By turning a knob, a therapist moves a stop block along a slot, and this screw draws the block and holds it against up to 550 N of pull. Its inner end hooks into a fixed anchor: a round-ended slot 4 mm wide through an 11.5 mm web, entered through a 6.8 mm eye, with a pocket 8 mm wide and 3.5 mm deep behind the web. From the web's loaded face, the block's M8 x 1.25 nut has its 16 mm of thread at 25 to 41 mm, and travels up to 22.5 mm outward; the screw is wound in through this nut, inner end first. The knob's 8 mm bore covers 120.5 to 132.5 mm, with a 3 mm cross pin at 126.5 mm. Twenty a year, used indoors.

The inner end must pass an M8 thread, then hook behind a 4 mm slot. That fixes a head under about 6.6 mm and a neck under 4 mm. I make them 6.4 and 3.8 mm.

At 550 N the neck sees 550 / 11.3 = 49 MPa, and the head bears on about 14 mm² of the anchor at 39 MPa. 42CrMo4 carries this with a wide margin, and nickel keeps it clean.

The head is 3 mm long in the 3.5 mm pocket. The neck is 11.6 mm long, which leaves 0.1 mm of end play so the screw turns freely. The thread runs from there to 80.6 mm and covers the nut's whole travel, which ends at 63.5 mm. Beyond it the 8 mm bar stays plain for the knob and is cross-drilled 3 mm. All of it is turned from drawn 8 mm bar, so the plain end needs no cut on its diameter.

CAD program (build123d, mm):

```python
"""Stopper screw."""

from build123d import *

LEAD = 0.5  # lead-in chamfer
KNOB_BORE = 8
KNOB_DEPTH = 12
KNOB_PIN_D = 3
KNOB_PIN_AT = 6
ANCHOR_X = (-7, 8)
KNOB_X = 117
KEY_POCKET = 3.5
SCREW_HEAD_D = 6.4
SCREW_HEAD_L = 3
SCREW_NECK_D = 3.8
SCREW_PLAY = 0.1
THRUST_X = ANCHOR_X[0] + KEY_POCKET
SCREW_NECK_L, SCREW_L = ANCHOR_X[1] - THRUST_X + SCREW_PLAY, KNOB_X + KNOB_DEPTH - THRUST_X
DOWN = (Align.CENTER, Align.CENTER, Align.MAX)
X, Y, Z = Vector(1, 0, 0), Vector(0, 1, 0), Vector(0, 0, 1)


def at(x, y, z, up=Z, along=None):
    """A place with its z along up and its x along along."""
    return Plane((x, y, z), x_dir=along or (Z if abs(up.X) > 0.9 else X), z_dir=up).location


def outline(*corners):
    """A polygon of (x, y) or (x, y, corner radius)."""
    with BuildSketch() as sketch:
        with BuildLine():
            Polyline(*[c[:2] for c in corners], close=True)
        make_face()
        for x, y, radius in (c for c in corners if len(c) == 3):
            fillet(sketch.vertices().sort_by_distance((x, y, 0))[0], radius)
    return sketch.sketch


def turned(profile):
    """A solid of revolution about z, from (radius, z) corners."""
    with BuildPart() as part:
        revolve(Plane.XZ * outline(*profile), Axis.Z)
    return part.part


def drilled(places, d, depth):
    """Holes that run down the z of each place."""
    with Locations(*places):
        Cylinder(d / 2, depth, align=DOWN, mode=Mode.SUBTRACT)


def stopper_screw_profile():
    """Its head bears on the anchor at z = 0, and takes the pull of the stop."""
    r, head, neck = 4, SCREW_HEAD_D / 2, SCREW_NECK_D / 2
    return [(0, -SCREW_HEAD_L), (head - 0.3, -SCREW_HEAD_L), (head, 0.3 - SCREW_HEAD_L), (head, 0), (neck, 0), (neck, SCREW_NECK_L), (head, SCREW_NECK_L),
            (r, SCREW_NECK_L + r - head), (r, SCREW_L - LEAD), (r - LEAD, SCREW_L), (0, SCREW_L)]


with BuildPart() as screw:
    add(turned(stopper_screw_profile()))
    drilled([at(0, KNOB_BORE, SCREW_L - KNOB_DEPTH + KNOB_PIN_AT, Y)], KNOB_PIN_D, 2 * KNOB_BORE)

result = screw.part
```
